- Carries wood meal by gravity from under a mill's body towards a floor trough.
- Datum: middle of the body's underside; y points to the far side, z up.
- Body: the hopper's end walls finish at x = ±251 mm, z = 0. The far side plate is at y = 415 to 420 mm.
- A flat roof plate, as wide as the space between this part's sides, is welded to their upper edges corner to corner. Its underside starts at y = −175 mm, z = 0 and falls at 44° to y = −562 mm.
- A separate end piece, the spout, takes over the floor at y = −455 mm and carries its line on to a lip at y = −600 mm, which must stay above z = −800 mm. Its seam with each side runs straight from the floor at y = −455 mm up to y = −570 mm, z = −464 mm.
- The stand's near top rail fills y = −420 to −470 mm, from z = 0 to −100 mm.
- Dry meal, about 1 t/h, at little load.
- 60 a year.

Meal slides better the steeper the floor is, but the lip's height sets a limit. From the far plate to the lip there are 1,017 mm of run and 800 mm of drop, which allows about 38°. The floor is set at 37.5°.

Floor and both sides are one piece of 3 mm S235, laser cut and folded with a 3 mm inside radius. The two lower corners, where meal runs, therefore have no weld, but for their top 20 mm. The sides lean out by 6°, so the chute narrows from 502 mm at the top to 361 mm at the end of its floor.

Floor and sides run on 16 mm past the folds to meet the far side plate, as the sides are too low there to be folded. Sides that ended with the folds would leave an open triangle at each far corner, about 17 mm long and 11 mm high, between the floor and the hopper's end wall, and meal would leak there. The slit that remains between floor and side, 4 mm wide at the fold's end and 1 mm at the plate, is welded shut before painting. In front, the sides' upper edges follow the roof's 44° line and pass 136 mm below the top rail. The piece is welded to the body and painted.

CAD program (FreeCAD, mm):

```python
"""Chute."""

from math import cos, degrees, radians, sin, tan
import FreeCAD as App
import Part
from FreeCAD import Vector

SHEET = 3
CHANNEL = (100, 50)
STAND_W = 940
STAND_H = 920
HOOD_R = 440
KNEE_Z = 1180
SIDE_Y = STAND_W / 2 - CHANNEL[1]
WALL_LEAN = 36
THROAT = HOOD_R - (KNEE_Z - STAND_H) * tan(radians(WALL_LEAN))
CHUTE_SLOPE, CHUTE_LEAN, ROOF_SLOPE = 37.5, 6, 44
CHUTE_TOP_Y, ROOF_Y, SEAM_Y, MOUTH_Y, LIP_Y = SIDE_Y - SHEET, -175, -455, -562, -600
SPOUT_RISE = 0.78  # share of the mouth's edge that belongs to the spout


def fold(a, b, first, second):
    """The bend at the corner a-b of two panels with these normals, and the edge where each panel starts."""
    radius = 2 * SHEET
    to_axis = (first + second) * (radius / (1 + first.dot(second)))
    edges = [[p + to_axis - normal * radius for p in (a, b)] for normal in (first, second)]
    axis = first.cross(second).normalize()
    start, end = edges[0]
    thickness = first * SHEET
    profile = Part.Face(Part.makePolygon([start, end, end + thickness, start + thickness, start]))
    bend = profile.revolve(a + to_axis, axis, degrees(first.getAngle(second)))
    return bend, *edges


def panel(corners, normal):
    """A flat panel of sheet."""
    outline = Part.makePolygon([*corners, corners[0]])
    return Part.Face(outline).extrude(normal * SHEET)


FLOOR_UP = Vector(0, -sin(radians(CHUTE_SLOPE)), cos(radians(CHUTE_SLOPE)))
SIDE_IN = Vector(-cos(radians(CHUTE_LEAN)), 0, sin(radians(CHUTE_LEAN)))


def chute_side(y, z):
    return Vector(THROAT + z * tan(radians(CHUTE_LEAN)), y, z)


def floor_corner(y):
    return chute_side(y, (y - CHUTE_TOP_Y) * tan(radians(CHUTE_SLOPE)) - SHEET * FLOOR_UP.z)


def roof_corner(y):
    return chute_side(y, (y - ROOF_Y) * tan(radians(ROOF_SLOPE)))


def across(points):
    """An outline from its half at +x."""
    return [*points, *[Vector(-p.x, p.y, p.z) for p in points[::-1]]]


SPOUT_TIP = floor_corner(LIP_Y) + (roof_corner(MOUTH_Y) - floor_corner(LIP_Y)) * SPOUT_RISE

tongue = 16  # floor and sides run on past the folds, up to the side plate; the slit between them is welded shut
bend, floor, side = fold(floor_corner(SEAM_Y), floor_corner(CHUTE_TOP_Y - tongue), FLOOR_UP, SIDE_IN)
half = bend.fuse(
    panel(
        [*side, chute_side(CHUTE_TOP_Y - SHEET, 0), roof_corner(ROOF_Y), roof_corner(MOUTH_Y), SPOUT_TIP],
        SIDE_IN,
    )
)
chute = (
    half.fuse(half.mirror(Vector(0, 0, 0), Vector(1, 0, 0)))
    .fuse(panel(across([*floor, floor_corner(CHUTE_TOP_Y) - Vector(SHEET, 0, 0)]), FLOOR_UP))
    .removeSplitter()
)

result = chute
Part.show(result)
```
